Moving table of an indoor ball screw slide; 1,000 a year. Datum: x = 0 midway along the guide blocks, y = z = 0 on the screw.

- Two guide blocks, 34.7 long, 27 wide, at y ±22, tops at z -13.5; M3 threads 15 x 20, 3.5 deep; oil holes in their ends, at z -16. Rail tops: z -18.5.
- Screw, 16 across. Nut: barrel 28 x 32; flange 48 x 10 with flats at z ±13; holes for M5x25 button-head screws, heads 2.75 high, at y ±17.6, z ±7.3; oil hole in the flange's +y edge. It goes in from +x, and finds its own centre on the screw.
- Load face at z 15.5: four M5 threads, x ±15, y ±30.
- Switch flag: two M3 threads, 25 apart, on the -y side.

Loads: 981 N down; 1,244 N along the screw. Room: 51 long, 80 wide. Greasing must need no dismantling.

Nut, blocks and load share 33 mm of height, so this is a 48 x 80 mm block of 6061-T6, milled on six sides.

The nut's barrel enters a 28.2 mm bore, loose enough for the nut to centre itself. Its flange and screw heads sink into a recess 13 mm deep in the +x face, whose roof keeps the flange from turning. The bore leaves 1.4 mm of metal under the load face, so loads should bear on the sides.

The blocks sit in pockets 4 mm deep. One pocket's inner wall locates its block within 0.02 mm; the other has 0.25 mm each side, so the rails don't bind. Eight M3 screws drop through 6 mm counterbores onto 2 mm of metal. The inner ones lie under the nut and need low button heads.

The nut's M5 threads lie between the two rows of counterbores, with 6.5 mm reliefs ahead of them. A 9 mm side hole reaches the nut's oil hole. The pockets run out at +x, so a needle reaches the blocks.

The part in build123d (millimetres):

```python
"""Carriage. The middle of its underside is the origin."""

import math
from build123d import *

WIDTH = 80
AXIS_Z = 45.5
CORNER_R = 1
EDGE_BREAK = 0.5
LEAD_IN = 0.3
DRILL_ANGLE = 140
PITCH = {3: 0.5, 4: 0.7, 5: 0.8, 6: 1, 10: 1}
CLEARANCE = {3: 3.4, 4: 4.5, 5: 5.5}
BASE_H = 20
SEAT_DEPTH = 1  # how deep the rails sit in the slide's base
NUT_D = 28
NUT_L = 42
NUT_FLANGE_D, NUT_FLANGE_T, NUT_FLATS = 48, 10, 26
NUT_BARREL_L = NUT_L - NUT_FLANGE_T
NUT_BOLT_CIRCLE, NUT_HOLE_ANGLE = 38, 22.5  # the holes lie 45 degrees apart, with the oil hole between two of them
NUT_SCREW = 5
RAIL_Y = 22
RAIL_Z = BASE_H - SEAT_DEPTH
BLOCK_W = 27
BLOCK_TOP = 13
BLOCK_HOLES_X = 15
BLOCK_HOLES_Y = 20
BLOCK_SCREW = 3
CARRIAGE_L, CARRIAGE_H = 48, 33
CARRIAGE_Z = 28
CARRIAGE_AXIS = AXIS_Z - CARRIAGE_Z
BLOCK_SINK_D = 6
BLOCK_SCREW_GRIP = 2
PAYLOAD_X, PAYLOAD_Y, PAYLOAD_SCREW, PAYLOAD_DEPTH = 30, 60, 5, 10
POCKET_W, POCKET_R, POCKET_WALL = 27.5, 3.5, 3
RUN_OUT = 5  # the pockets run out through the far face, where a needle reaches the blocks' oil holes
POCKET_L, POCKET_X = CARRIAGE_L - POCKET_WALL + RUN_OUT, (POCKET_WALL + RUN_OUT) / 2
POCKET_PLAY = 0.02  # the near pocket's inner wall locates its guide block, the far block floats until screwed
POCKET_YS = (BLOCK_W / 2 + POCKET_PLAY - POCKET_W / 2 - RAIL_Y, RAIL_Y)
POCKET_DEPTH = RAIL_Z + BLOCK_TOP - CARRIAGE_Z
NUT_SEAT = NUT_D + 0.2  # the nut centres itself on the screw before it is screwed tight
NUT_SPARE = 0.5  # seat beyond the nut's end
SCREW_PASSAGE = 26
RECESS_W, RECESS_DEPTH, RECESS_R = 49, 13, 4.5  # in the far face, for the nut's flange and screw heads
RECESS_PLAY = 0.25  # its roof clocks the flange, so that the bolt holes line up
RECESS_TOP = CARRIAGE_AXIS + NUT_FLATS / 2 + RECESS_PLAY
RECESS_X = CARRIAGE_L / 2 - RECESS_DEPTH
NUT_SEAT_DEPTH = RECESS_DEPTH + NUT_BARREL_L + NUT_SPARE
NUT_RELIEF_D, NUT_RELIEF, NUT_TAP_DEPTH = 6.5, 6, 16.5  # opened past the first row of counterbores; the threads lie between the rows
GREASE_HOLE, GREASE_X = 9, RECESS_X + NUT_FLANGE_T / 2  # in the rear side, for the gun's nozzle; one payload hole ends in it
FLAG_PITCH, FLAG_Z, FLAG_SCREW, FLAG_DEPTH = 25, 17, 3, 4.5  # for a limit switch flag
DOWN = (Align.CENTER, Align.CENTER, Align.MAX)
SIDES = (-1, 1)
BLOCK_HOLES = [(a * BLOCK_HOLES_X / 2, side * RAIL_Y + b * BLOCK_HOLES_Y / 2) for side in SIDES for b in SIDES for a in SIDES]
PAYLOAD_HOLES = [(a * PAYLOAD_X / 2, b * PAYLOAD_Y / 2) for a in SIDES for b in SIDES]
NUT_HOLES = [(a * NUT_BOLT_CIRCLE / 2 * math.cos(math.radians(NUT_HOLE_ANGLE)), b * NUT_BOLT_CIRCLE / 2 * math.sin(math.radians(NUT_HOLE_ANGLE))) for a in SIDES for b in SIDES]


def facing(way, x, points):
    """Places at the points (y, z) of a face across the stage that looks along way, 1 or -1."""
    return [Location((x, y, z), (0, way * 90, 0)) for y, z in points]


def point_length(d):
    return d / 2 / math.tan(math.radians(DRILL_ANGLE / 2))


def lead_in(d, size=LEAD_IN):
    Cone(d / 2, d / 2 + size, size, align=DOWN, mode=Mode.SUBTRACT)


def bore(d, depth, chamfer_size=LEAD_IN):
    """A flat-bottomed or through hole with a lead-in."""
    Cylinder(d / 2, depth, align=DOWN, mode=Mode.SUBTRACT)
    if chamfer_size:
        lead_in(d, chamfer_size)


def drilled(d, depth):
    """A blind hole that ends in the drill's point."""
    bore(d, depth)
    with Locations((0, 0, -depth)):
        Cone(0, d / 2, point_length(d), align=DOWN, mode=Mode.SUBTRACT)


def tap_drill_depth(d, depth):
    return depth + 3 * PITCH[d]


def tapped(d, depth):
    drilled(d - PITCH[d], tap_drill_depth(d, depth))
    bore(d, depth)


centre = [(0, CARRIAGE_AXIS)]
nut_holes = [(y, CARRIAGE_AXIS + z) for y, z in NUT_HOLES]
with BuildPart() as carriage:
    with BuildSketch():
        RectangleRounded(CARRIAGE_L, WIDTH, CORNER_R)
    extrude(amount=CARRIAGE_H)
    ends = carriage.faces().sort_by(Axis.Z)
    chamfer(ends[0].edges() + ends[-1].edges(), EDGE_BREAK)
    with BuildSketch():  # pockets for the guide blocks
        with Locations(*[(POCKET_X, y) for y in POCKET_YS]):
            RectangleRounded(POCKET_L, POCKET_W, POCKET_R)
    extrude(amount=POCKET_DEPTH, mode=Mode.SUBTRACT)
    with Locations(*[(x, y, CARRIAGE_H) for x, y in BLOCK_HOLES]):
        bore(CLEARANCE[BLOCK_SCREW], CARRIAGE_H, 0)
        bore(BLOCK_SINK_D, CARRIAGE_H - POCKET_DEPTH - BLOCK_SCREW_GRIP)
    with Locations(*[(x, y, CARRIAGE_H) for x, y in PAYLOAD_HOLES]):
        tapped(PAYLOAD_SCREW, PAYLOAD_DEPTH)
    with Locations(*facing(1, CARRIAGE_L / 2, centre)):
        bore(NUT_SEAT, NUT_SEAT_DEPTH)
    with Locations(*facing(-1, -CARRIAGE_L / 2, centre)):
        bore(SCREW_PASSAGE, CARRIAGE_L - NUT_SEAT_DEPTH)
    with BuildSketch(Plane.YZ.offset(RECESS_X)):  # recess for the nut's flange, open below
        with Locations((0, RECESS_TOP)):
            RectangleRounded(RECESS_W, RECESS_TOP + RUN_OUT, RECESS_R, align=(Align.CENTER, Align.MAX))
    extrude(amount=RECESS_DEPTH, mode=Mode.SUBTRACT)
    with Locations(*facing(1, RECESS_X, nut_holes)):
        drilled(NUT_RELIEF_D, NUT_RELIEF)
        tapped(NUT_SCREW, NUT_TAP_DEPTH)
    with Locations(Location((GREASE_X, WIDTH / 2, CARRIAGE_AXIS), (-90, 0, 0))):
        bore(GREASE_HOLE, (WIDTH - NUT_FLANGE_D) / 2)
    with Locations(*[Location((side * FLAG_PITCH / 2, -WIDTH / 2, FLAG_Z), (90, 0, 0)) for side in SIDES]):
        tapped(FLAG_SCREW, FLAG_DEPTH)

result = carriage.part
```
